An air cylinder's piston is clamped to its rod by a single central bolt, fitted from the rear. The same bolt must stop air leaking through the piston's centre.

Datum: the seat under the head, in the piston. Sizes in mm.

- Piston: head bore 8.7 across with a smooth wall to 3.7 behind the seat, then a flared lead-in to its mouth at 4.6; hole 5.5; web 2 thick.
- Rod: begins 2 beyond the seat, tapped M5 × 0.8, 7.5 deep.
- Cylinder cover: may come to 5.1 behind the seat.
- Tool access: straight from the rear.
- Load: 435 N pulling the rod from the piston, reversing 60 times a minute; the joint must not open.
- Pressure: 0.6 MPa from either side, -10 to 60 °C.

Yearly need: 2,000.

A standard M5 socket screw has the right proportions but no place for a seal. I turn a special one with an 8.5 mm head, 5 mm high, and a groove round it for a 6 × 1.5 O-ring. The groove's root is 6.3 mm, so in the 8.7 mm bore the cord is squeezed from 1.5 to 1.2 mm.

Tightening to 5.1 N·m gives about 5.1/(0.2 × 0.005) = 5,100 N, far above the 435 N that tries to open the joint. The thread relief, 3.9 mm across, then sees 5,100/11.9 = 430 MPa in tension. Stainless 420, hardened and tempered, carries that and protects the 4 mm broached socket.

The relief is 2 mm long, as thick as the piston's web, and has 0.5 mm fillets at both ends. The shank is 8 mm long and reaches 6 mm into the rod. The socket is only 2.5 mm deep, since the O-ring groove thins the head around it.

The part in FreeCAD (millimetres):

```python
"""Piston bolt. Origin under the head; the shank points to -Z."""

import math
import FreeCAD as App
import Part
from FreeCAD import Vector

M5 = (5, 0.8, 5.5)
DRILL_POINT = 140
EDGE, SMALL_EDGE = 0.3, 0.2  # usual lead-in and edge break
HEAD_D, HEAD_H, BOLT_L = 8.5, 5, 8
SOCKET_AF, SOCKET_DEPTH, SOCKET_DRILLED, SOCKET_LEAD = 4, 2.5, 2.8, 0.4
HEAD_ROOT_D, HEAD_GROOVE_AT, BOLT_RELIEF_D, BOLT_RELIEF_W, BOLT_POINT = 6.3, 1, 3.9, 2, 0.6
BOLT_FILLET = 0.5  # both corners of the thread relief
ORING_GROOVE_W = 2


def point_length(d):
    """Height of the cone that a drill leaves."""
    return d / 2 / math.tan(math.radians(DRILL_POINT / 2))


def half_section(points):
    """The face through (radius, z) points, to be revolved about Z."""
    corners = [Vector(r, 0, z) for r, z in points]
    return Part.Face(Part.makePolygon(corners + corners[:1]))


head, root, shank, groove_end = HEAD_D / 2, HEAD_ROOT_D / 2, M5[0] / 2, HEAD_GROOVE_AT + ORING_GROOVE_W
bolt = half_section([
    (0, -BOLT_L), (shank - BOLT_POINT, -BOLT_L), (shank, BOLT_POINT - BOLT_L), (shank, -BOLT_RELIEF_W),
    (BOLT_RELIEF_D / 2, -BOLT_RELIEF_W), (BOLT_RELIEF_D / 2, 0), (head - SMALL_EDGE, 0), (head, SMALL_EDGE),
    (head, HEAD_GROOVE_AT), (root, HEAD_GROOVE_AT), (root, groove_end), (head, groove_end),
    (head, HEAD_H - EDGE), (head - EDGE, HEAD_H), (SOCKET_AF / 2 + SOCKET_LEAD, HEAD_H), (SOCKET_AF / 2, HEAD_H - SOCKET_LEAD),
    (SOCKET_AF / 2, HEAD_H - SOCKET_DRILLED), (0, HEAD_H - SOCKET_DRILLED - point_length(SOCKET_AF)),
]).revolve(Vector(0, 0, 0), Vector(0, 0, 1), 360)

neck = [e for e in bolt.Edges
        if isinstance(e.Curve, Part.Circle) and abs(e.Curve.Radius - BOLT_RELIEF_D / 2) < 1e-6]
bolt = bolt.makeFillet(BOLT_FILLET, neck)

corner = SOCKET_AF / 2 / math.cos(math.radians(30))
hexagon = [Vector(corner * math.cos(math.radians(60 * i)), corner * math.sin(math.radians(60 * i)), HEAD_H)
           for i in range(6)]
socket = Part.Face(Part.makePolygon(hexagon + hexagon[:1])).extrude(Vector(0, 0, -SOCKET_DEPTH))
bolt = bolt.cut(socket).removeSplitter()

result = bolt
Part.show(result)
```
